- Closes the opening in a mini centrifuge's bowl around the motor, so that a leaking tube cannot wet the motor or the electronics below.
- Heights are from the top of the bowl's floor, radii from the motor's axis.
- Bowl floor: ABS, 2.2 mm thick, with a 52 mm round opening; flat out to 46 mm radius. The cover goes in from above.
- Motor unit, swaying on soft rubber: bracket corners at 18.7 mm radius, up to 7.2 mm high; screw heads within 11 mm radius, up to 9.7 mm. Its 3.17 mm shaft runs on upward.
- Hub on the shaft, 7,000 rpm: underside at 17.5 mm. Liquid drips from its lower edge, at 6.45 to 7.2 mm radius and 16.9 mm height.
- Rotor: its square driving rim, 20.5 mm across, comes down to 19.2 mm in the middle of each side. Hanging 1.5/2 mL tubes stay beyond 25 mm radius at 19 mm height, and farther out below.
- Spills, wiping with 70% ethanol, 5 to 40 °C.
- 20,000 a year.

The cover must seal to the bowl, yet leave a swaying motor and a spinning hub untouched. I mould it in TPE, which can be its own gasket and fastener.

A groove grips the opening's edge. It is 1.9 mm wide on a 2.2 mm floor, so the flange is squeezed by 0.3 mm. The barb below measures 53.6 mm and must shrink by 1.6 / 53.6 = 3% to pass the 52 mm opening, which TPE does easily. Two side jaws in the mould form the groove.

The cone stands more than 3 mm clear of the bracket, and the cap's underside 3.5 mm above the screw heads.

The shaft needs a hole, so a neck surrounds it. Its 7.6 mm bore leaves 2.2 mm all round for sway. Outside it is about 5 mm in radius, so drips from 6.45 mm outward land beside it, in a well of 12 mm radius. The well's floor falls 0.2 mm outward, and two drains about 4 mm wide empty it into the bowl.

The part in CadQuery (millimetres):

```python
"""Motor cover. Stands on the bowl's floor; its groove grips the opening like a grommet."""

import cadquery as cq

WALL = 2.2
DRAFT = 1
OPENING_R = 26
COVER_R, COVER_LIP_Z, COVER_H = 30, 14.2, 19
WELL_R, WELL_Z, WELL_T, NECK_R, NECK_H, DRAIN_W = 12, 14.7, 1.5, 3.8, 1.5, 4
SQUEEZE = 0.3  # of the flange on the bowl's floor, against spills


def profile(*corners):
    """A sketch through corners (u, v), or (u, v, radius) where they are rounded."""
    points = [corner[:2] for corner in corners]
    sketch = cq.Sketch().polygon(points + points[:1])
    for u, v, radius in (corner for corner in corners if len(corner) == 3):
        sketch = sketch.reset().vertices(cq.selectors.NearestToPointSelector((u, v, 0))).fillet(radius)
    return sketch.reset()


under, neck = WELL_Z - WELL_T, WELL_Z + NECK_H
# What drips off the hub falls outside a neck round the shaft, and two drains lead it to the bowl
well = [(WELL_R + 0.4, COVER_H, 0.8), (WELL_R, WELL_Z), (NECK_R + 1.4, WELL_Z + 0.2), (NECK_R + 1.2, neck), (NECK_R, neck),
        (NECK_R + 0.1, under), (WELL_R + WELL_T, under), (WELL_R + WELL_T + 0.4, 17, 0.6)]
gutters = (
    cq.Workplane("YZ")
    .polyline([(WELL_R + 1, under), (20, under), (20, WELL_Z), (15, 18), (WELL_R + 1, 18)])
    .close()
    .revolve(360, (0, 0, 0), (0, 1, 0))
    .intersect(cq.Workplane("XY").box(2 * COVER_R, DRAIN_W + 2 * WELL_T, 2 * COVER_H))
)
drain_x = (COVER_R + WELL_R - 1) / 2
drains = (
    cq.Workplane(cq.Plane((0, 0, COVER_H), (1, 0, 0), (0, 0, -1)))
    .pushPoints([(-drain_x, 0), (drain_x, 0)])
    .rect(COVER_R - WELL_R + 1, DRAIN_W)
    .extrude(COVER_H - WELL_Z, taper=DRAFT)
)
cover = (
    cq.Workplane("XZ")
    .placeSketch(
        profile((OPENING_R, -SQUEEZE), (COVER_R, -SQUEEZE), (COVER_R, 2, 0.6), (27.2, 2.1), (20.4, 13.6),
                (21.8, COVER_LIP_Z), (21.6, 15.2, 1), (16, COVER_H - 0.1, 4), *well, (15.5, 17, 2),
                (18, 14.4), (OPENING_R - 2, 3.6, 3), (OPENING_R - 1.8, -WALL - 2), (OPENING_R - 0.5, -WALL - 2),
                (OPENING_R + 0.8, -WALL - 0.5), (OPENING_R + 0.8, -WALL), (OPENING_R, -WALL))
    )
    .revolve(360, (0, 0, 0), (0, 1, 0))
    .union(gutters)
    .cut(drains)
)

result = cover
```
